Each corner of a welded machine frame needs a base for one levelling foot and one castor. The machine weighs 276 kg loaded, and we build 120 a year with four corners each.

Datum is the centre of the corner post, a 40 × 60 mm tube. A side rail 40 mm wide continues from it, in line with the post's 60 mm sides. Both end flush, 120 mm above the floor. The foot has an M16 stem on the post's centre. The castor's axis is 158 mm along the rail and 32 mm inward from the rail's middle. Its top plate is 67 × 77 mm, the long side along the rail, with four M8 screws at 51.5 × 61.5 mm. It is 100 mm high and its wheel trails by 30 mm.

On its feet the machine must keep the wheels 5 to 15 mm off the floor. An uneven floor may leave two feet or two castors carrying everything. The base itself may not stand out past the post's outer faces; only the foot's 82 mm disc and a castor wheel swung outward do.

One flat plate can carry both foot and castor, so no bracket is needed. It is laser-cut from 10 mm S235, tapped, and welded under post and rail.

The thickness serves three needs. It gives the M16 stem five turns and the M8 screws about seven. It leaves the wheels 120 − 10 − 100 = 10 mm off the floor. And it carries the castor's overhang: with two wheels carrying everything, one takes about 1,350 N, at worst 12 + 30 = 42 mm from the rail's edge. Over the castor plate's 77 mm that is 56,700 / (77 × 10² / 6) = 44 MPa.

The plate measures 100 × 240 mm. Two edges are flush with the post's outer faces. The others pass the castor's top plate by about 14 mm. The corners have a 4 mm radius, like the tube's own. All the threads go right through, and the short castor screws end below the rail.

CAD program (build123d, mm):

```python
"""Corner plate."""

from build123d import *

def both(size):
    return (-size, size)


def grid(xs, ys):
    return [(x, y) for x in xs for y in ys]


TUBE_W = 40
TUBE_H = 60
TUBE_R = 4
CORNER_W, CORNER_L, CORNER_T = 100, 240, 10
CASTOR_AT, CASTOR_HOLES = (-32, -158), grid(both(25.75), both(30.75))  # from the foot
FACING = {"+x": ((0, 1, 0), (1, 0, 0)), "-x": ((0, -1, 0), (-1, 0, 0)), "+y": ((-1, 0, 0), (0, 1, 0)),
          "-y": ((1, 0, 0), (0, -1, 0)), "+z": ((1, 0, 0), (0, 0, 1)), "-z": ((1, 0, 0), (0, 0, -1))}
DOWN = (Align.CENTER, Align.CENTER, Align.MAX)
CUT = Mode.SUBTRACT


def on(side, level, points=((0, 0),)):
    """Places on the face that looks toward side; points give the other two coordinates, in the order x, y, z."""
    k = "xyz".index(side[1])
    return [Plane((*p[:k], level, *p[k:]), *FACING[side]).location for p in points]


def around(centres, points):
    return [(x + u, y + v) for x, y in centres for u, v in points]


def block(x, y, z, mode=Mode.ADD, r=0):
    """A box; each size is a width about 0 or a span (from, to). r rounds its upright edges."""
    spans = [s if isinstance(s, tuple) else both(s / 2) for s in (x, y, z)]
    with BuildSketch(Plane.XY.offset(min(spans[2]))) as outline:
        with Locations((sum(spans[0]) / 2, sum(spans[1]) / 2)):
            Rectangle(*(abs(b - a) for a, b in spans[:2]))
        if r:
            fillet(outline.vertices(), r)
    extrude(outline.sketch, abs(spans[2][1] - spans[2][0]), mode=mode)


def holes(places, d, depth):
    with Locations(*places):
        Cylinder(d / 2, depth, align=DOWN, mode=CUT)


with BuildPart() as plate:
    block((TUBE_W / 2 - CORNER_W, TUBE_W / 2), (TUBE_H / 2 - CORNER_L, TUBE_H / 2), CORNER_T, r=TUBE_R)
    holes(on("+z", CORNER_T / 2), 16, CORNER_T)
    holes(on("+z", CORNER_T / 2, around([CASTOR_AT], CASTOR_HOLES)), 8, CORNER_T)

result = plate.part
```
